The drone's lift arms come off for transport. This socket is the fixed half of the coupling, in the end of a stub on the wing.

Datum: the stub's end face, z outward.

- Stub: bore 27 to 27.2, at least 34 deep, end face at least 45 across. The front stubs are nylon; in the rear ones the bore is that of a carbon fibre tube.
- Arm: a pilot 25.95 in diameter reaches in to z = 4.5, and its flange stops at z = 14. An O-ring 23 × 1.5 round the pilot, at z = 9.1, keeps the rain out.
- Collar on the arm: bare 6061-T6, M42 × 1.5 inside, screwed on by hand. Its mouth reaches z = 2 and drags on an O-ring, 39.5 × 1.5, at z = 2.8.
- Electrical insert: 22 in diameter with a 2 mm key, flange 25 × 1.5 with its outer face at z = 4. Seen from outside, the key lies a quarter turn clockwise from the dowel.
- Dowel 2.5 × 16 at radius 15.3, standing 8 beyond z = 14. Opposite it, a 2 × 10 pin at radius 18, half of it in the stub.
- Load: 65 N across the axis, 282 out.

Rain, frequent coupling. 160 a year.

Thread, pilot seat and shank have to share one axis, and the thread is used at every flight. That asks for a turned piece, in 6061-T6.

Left bare, its thread would gall on the collar's, and in rain its shank would corrode wherever it touches the carbon in a rear stub. So before it is glued in, it is anodised, 10 µm thick and with the pin holes plugged. A thread cut to 6g has room for that layer. Once the glue has cured, the thread is greased, and again whenever it runs dry.

The shank is 26.9 in diameter and 34 long, for a thin glue line in the stub. With the 22 bore it has a modulus of about 1,056 mm³. The arm's 65 × 282 = 18.3 N m gives 17 MPa, somewhat more beside the key's groove: a wide reserve.

A 44 flange, 1.5 thick, stops on the stub. Next to it a groove 39.8 in diameter holds the O-ring and gives the threading tool its run-out. The thread then runs to z = 14.

The seat is bored to 26, a close fit for the pilot, and ends at z = 2.5, where the insert's flange rests. The pilot's O-ring seals on its wall, which is bored to Ra 1.6 µm or smoother. A keyway 0.9 deep runs down the bore.

Dowel and pin are pressed into holes 0.02 undersize. The pin holds the angle while the glue cures.

The part in CadQuery (millimetres):

```python
"""Arm socket. Bonded into the stub, and clocked there by a pin; the collar screws onto its M42 x 1.5 thread. Anodised but for the pin holes; the thread runs greased."""

import cadquery as cq

FIT = 0.1  # glue line round a turned or ground piece, on its diameter
DOWEL_PRESS = 0.02
CARRIER_BORE = 27
SOCKET_SHANK = 34
SOCKET_BORE = 22
SOCKET_L = 14
SOCKET_FLANGE = 44
COUPLING_THREAD = 42
RING_T = 1.5
RELIEF_W = 2.65
RELIEF_D = 39.8
SPIGOT_D = 26
SEAT_FLOOR = 2.5
DOWEL_R = 15.3
DOWEL_D = 2.5
DOWEL_L = 16
DOWEL_PROUD = 8
CLOCK_D = 2
STUB_PIN_R = 18
STUB_PIN_L = 10
PLUG_KEY = (2, 0.9)

SOCKET_SHANK_D = CARRIER_BORE - FIT
DOWEL_Z = SOCKET_L + DOWEL_PROUD - DOWEL_L

thread, relief, shank, seat, bore = COUPLING_THREAD / 2, RELIEF_D / 2, SOCKET_SHANK_D / 2, SPIGOT_D / 2, SOCKET_BORE / 2

keyway = cq.Workplane("XY", origin=(0, 0, -SOCKET_SHANK)).box(
    bore + PLUG_KEY[1], PLUG_KEY[0], SOCKET_SHANK + SEAT_FLOOR, centered=(False, True, False)
)
dowel_hole = (
    cq.Workplane("XY", origin=(0, DOWEL_R, DOWEL_Z - 1))
    .circle((DOWEL_D - DOWEL_PRESS) / 2)
    .extrude(SOCKET_L - DOWEL_Z + 1)
)
clock_hole = (
    cq.Workplane("XY", origin=(0, -STUB_PIN_R, 0))
    .circle((CLOCK_D - DOWEL_PRESS) / 2)
    .extrude(STUB_PIN_L / 2 + 1)
)

socket = (
    cq.Workplane("XZ")
    .polyline([
        (bore, -SOCKET_SHANK),
        (shank - 0.6, -SOCKET_SHANK),
        (shank, 0.6 - SOCKET_SHANK),
        (shank, 0),
        (SOCKET_FLANGE / 2, 0),
        (SOCKET_FLANGE / 2, RING_T),
        (relief, RING_T),
        (relief, RING_T + RELIEF_W),
        (thread, RING_T + RELIEF_W),
        (thread, SOCKET_L - 1),
        (thread - 1, SOCKET_L),
        (seat + 0.4, SOCKET_L),
        (seat, SOCKET_L - 1),
        (seat, SEAT_FLOOR),
        (bore, SEAT_FLOOR),
    ])
    .close()
    .revolve(360, (0, 0, 0), (0, 1, 0))
    .cut(keyway)
    .cut(dowel_hole)
    .cut(clock_hole)
)

result = socket
```
